Please design the air inlet cover for a mist sprayer. It holds a 5 mm foam filter, and it comes off by hand, without tools, because the sprayer's plugs are behind it.

Origin: the window's centre, on the outer face of a 3 mm wall. The window has a rebate 170.4 × 113.4, 1.5 deep, round an opening of 164.8 × 107.8. Inside, a rib stands at each side of the window; its inner face is 82.4 from the centre and its rear edge 12 behind the outer face. Cables pass 14 behind the face in the middle 140 mm.

The fan behind has an 88 mm bore and moves up to 87 m³/h; don't throttle it, and let no air pass round the filter. It gets wiped with disinfectant. 1,000 a year.

Slots, filter frame and catches in one piece mean an injection moulding, in ABS to go with wiping and snapping.

The face is 170 × 113 × 2 mm and sits in the rebate with 0.2 mm all round. Three columns of slots, 3.4 mm high at 7 mm pitch, open 6,120 mm², as much as the fan's full bore. A rim 5 mm deep behind the face holds the foam.

Two hooks, 12 mm wide and 1.5 thick, catch behind the ribs. They bend about 0.6 mm over 11, a strain of 1.5 × 1.5 × 0.6 / 11² = 1.1%, which ABS takes again and again. Slits in the rim free them down to the face. The barb's holding side slopes at 45 degrees, so a pull lets it go.

That pull needs a grip. A notch 48 mm wide in the top edge, with a closed pocket behind it, falls short twice. The pocket's walls run straight back from the notch, so a finger has no edge to pull on, only friction on smooth and often wet ABS. The notch also cuts away the face's lap over the gap between pocket and window, (107.8 − 107.2) / 2 = 0.3 mm, and this slit of 0.3 × 48 = 14 mm² lets air past the filter.

So the face runs whole to its top edge, and a rib stands on its front, 48 mm wide, 2 thick and 12 high, 34 above the centre, where the face has no slots: fingers and thumb pinch it and pull. The two hooks together let go at about 30 N, but the face tips on its lower edge, so the rib needs only 30 × 56.5 / (56.5 + 34) = 19 N. At a friction of 0.3, for wet ABS, that takes a pinch of 19 / (2 × 0.3) = 32 N; an adult's thumb and two fingers can press about twice that. A rib as thick as the face may leave a sink mark on the back, where the foam hides it.

The foam's designer is asked for a plain rectangle of 162.2 × 105.2 mm, 0.4 larger all round than the rim's inside, so that it seals against the rim.

CAD program (build123d, mm):

```python
"""Grille. The back of its face lies on z = 0, the rebate's floor, 1.5 behind the brief's origin; z points out of the wall, y up."""

from build123d import *

GRILLE = (170, 113)
GRILLE_T = 2
GRILLE_LAP = 2.5
GRILLE_SEAT = 1.5
SLOT_COLUMNS = [(-52.5, 47, 14), (0, 44, 11), (52.5, 47, 14)]  # middle, width, slots
SLOT_LOW, SLOT_PITCH, SLOT_H = -46, 7, 3.4
PULL_W, PULL_T, PULL_H, PULL_Y = 48, 2, 12, 34  # the rib that fingers and thumb pinch, above the middle slots
HOOK_W, HOOK_T, HOOK_REACH, HOOK_BARB, FILTER_T = 12, 1.5, 12, 0.9, 5
LOW = (Align.CENTER, Align.CENTER, Align.MIN)
HIGH = (Align.CENTER, Align.CENTER, Align.MAX)


def shape(points, plane=Plane.XY):
    """A polygon on the plane; a third number rounds that corner."""
    area = sum(a[0] * b[1] - a[1] * b[0] for a, b in zip(points, [*points[1:], points[0]]))
    with BuildSketch() as sketch:
        Polygon(*[p[:2] for p in (points if area > 0 else points[::-1])], align=None)
        for x, y, radius in [p for p in points if len(p) > 2 and p[2]]:
            fillet(sketch.vertices().sort_by_distance((x, y, 0))[0], radius)
    return plane * sketch.sketch.face()


def drafted(width, depth, radius, z, height, draft, at=(0, 0)):
    """A rounded block that narrows as it runs from z over height, up or down."""
    with BuildPart() as block:
        with BuildSketch():
            RectangleRounded(width, depth, radius)
        extrude(amount=abs(height), taper=draft)
    return Pos(*at, z) * Rot(180 * (height < 0), 0, 0) * block.part


HOOK_X = GRILLE[0] / 2 - GRILLE_LAP - 0.4  # the outside of the grille's rim and hooks
GRILLE_RIM = (2 * HOOK_X, GRILLE[1] - 2 * GRILLE_LAP - 0.8)

catch = GRILLE_SEAT - HOOK_REACH - 0.1
hook = [(HOOK_X, 0), (HOOK_X - 0.1, catch + 0.4), (HOOK_X + HOOK_BARB, catch - 0.6), (HOOK_X + HOOK_BARB, catch - 1.2),  # a 45 degree ramp lets go at about 30 N
        (HOOK_X - 0.4, catch - 4), (HOOK_X - HOOK_T + 0.2, catch - 4), (HOOK_X - HOOK_T, 0)]
inside = [size - 2 * HOOK_T + 0.2 for size in GRILLE_RIM]
with BuildPart() as grille:
    add(drafted(*GRILLE, 4, 0, GRILLE_T, 2))
    add(drafted(*GRILLE_RIM, 2.5, 0, -FILTER_T, 1) - drafted(*inside, 1.5, -FILTER_T, FILTER_T, 1))  # rim round the filter
    fillet(grille.faces().filter_by(Plane.XY).filter_by_position(Axis.Z, -0.01, 0.01).sort_by(SortBy.AREA)[-1].edges(), GRILLE_T / 2)
    for x, width, count in SLOT_COLUMNS:
        with Locations(*[(x, SLOT_LOW + k * SLOT_PITCH) for k in range(count)]):
            Box(width, SLOT_H, GRILLE_T, align=LOW, mode=Mode.SUBTRACT)
    add(drafted(PULL_W, PULL_T, 0.5, GRILLE_T, PULL_H, 0.6, (0, PULL_Y)))
    with PolarLocations(0, 2):
        with Locations((HOOK_X, 0, 0)):
            Box(6, HOOK_W + 4, FILTER_T, align=HIGH, mode=Mode.SUBTRACT)
        add(extrude(shape(hook, Plane.XZ), HOOK_W / 2, both=True, mode=Mode.PRIVATE) & drafted(300, HOOK_W, 1, 0, catch - 4, 1))

result = grille.part
```
